- Fills the upper opening of a framed wardrobe door with an arched head.
- Datum, seen from the front: the opening's lower edge and the door's middle; x runs to the right.
- The opening spans x = -171 to 171. Its head is at 639.5 on the left. Between x = -89 and x = 1 it climbs to 684.5, and both bends have a 190 mm radius.
- All round, the frame has a groove 6.2 wide and 18 deep, centred in the door's 16 mm. At the head, the depth is measured upright.
- The face may not stand proud of the frame.
- The frame is glued up around the panel, which must not strain it as the room goes from dry winters to damp summers.
- It carries only its own weight and a push of the hand.
- 3,000 a year; traditional white look.

Solid pine gives the traditional raised panel, but it moves about 1% across the grain. The grain therefore runs upright, and the panel floats unglued.

Its edge is a tongue 5.7 thick, with 0.5 mm of play in the groove. It is 370 wide and reaches 14 into each side groove, so there is 4 mm of room on either side for some 3.7 mm of movement in all. Even pushed fully to one side, it stays 10 mm deep in the other. Along the grain little moves: the panel stands on the lower groove's bottom and has 1 mm above.

The raised field starts 20 mm inside the opening and adds 4.3, for 10 mm in all. Its face lies 0.85 behind the frame's. The head of both outlines follows the opening's arch. The router cuts outline and field with stock cutters, and a 3 mm radius softens the field's edge before lacquering.

The part in CadQuery (millimetres):

```python
"""Left arched panel."""

import cadquery as cq

PITCH = 476  # from upright to upright
CROWN_X, SHOULDER_X, RISE, ARCH_R = 475, 565, 45, 190  # one arch for cornice, top rail and doors
GAP = 4
DOOR_H = 1564
DOOR_T = 16
FRAME_W = 65
DOOR_W = PITCH - GAP
RAIL_Z = (DOOR_H - FRAME_W) / 2
LIGHT_W = DOOR_W - 2 * FRAME_W
PANEL_H = RAIL_Z - FRAME_W
GROOVE_W = 6.2
GROOVE_DEEP = 18
TONGUE_T, PANEL_T = GROOVE_W - 0.5, 10  # tenons are glued, tongues slide
TONGUE_SIDE, TONGUE_END = GROOVE_DEEP - 4, GROOVE_DEEP - 1  # panels have room to swell
FIELD_IN, FIELD_H, FIELD_R = 20, PANEL_T - TONGUE_T, 3


def arch(half, crown, centre=0):
    """The arch line from -half to half, as corners (x, z) and rounded corners (x, z, radius)."""
    corners = [(centre + x, crown - drop, ARCH_R) for x, drop in ((-SHOULDER_X, RISE), (-CROWN_X, 0), (CROWN_X, 0), (SHOULDER_X, RISE))]
    left, right = [(x, crown - RISE * (abs(x - centre) > SHOULDER_X)) for x in (-half, half)]
    return [left, *[c for c in corners if abs(c[0]) < half], right]


def arched(half, low, crown, centre=0):
    return [(-half, low), (half, low), *arch(half, crown, centre)[::-1]]


def outline(corners):
    points = [c[:2] for c in corners]
    sketch = cq.Sketch().polygon([*points, points[0]])
    for x, z, radius in (c for c in corners if len(c) == 3):
        sketch = sketch.vertices(cq.selectors.NearestToPointSelector((x, z, 0))).fillet(radius).reset()
    return sketch


def slab(corners, back, thickness):
    """An upright outline, extruded from y = -back toward the front."""
    return cq.Workplane("XZ", origin=(0, -back, 0)).placeSketch(outline(corners)).extrude(thickness)


def panel_outlines(hand):
    """The tongue's and the raised field's."""
    return arched(LIGHT_W / 2 + TONGUE_SIDE, -GROOVE_DEEP, PANEL_H + TONGUE_END, hand * PITCH), arched(LIGHT_W / 2 - FIELD_IN, FIELD_IN, PANEL_H - FIELD_IN, hand * PITCH)


hand = 1

tongue, field = panel_outlines(hand)
panel = (
    slab(tongue, (DOOR_T - TONGUE_T) / 2, TONGUE_T)
    .union(slab(field, (DOOR_T + TONGUE_T) / 2, FIELD_H))
    .faces("<Y")
    .edges()
    .fillet(FIELD_R)
)

result = panel
```
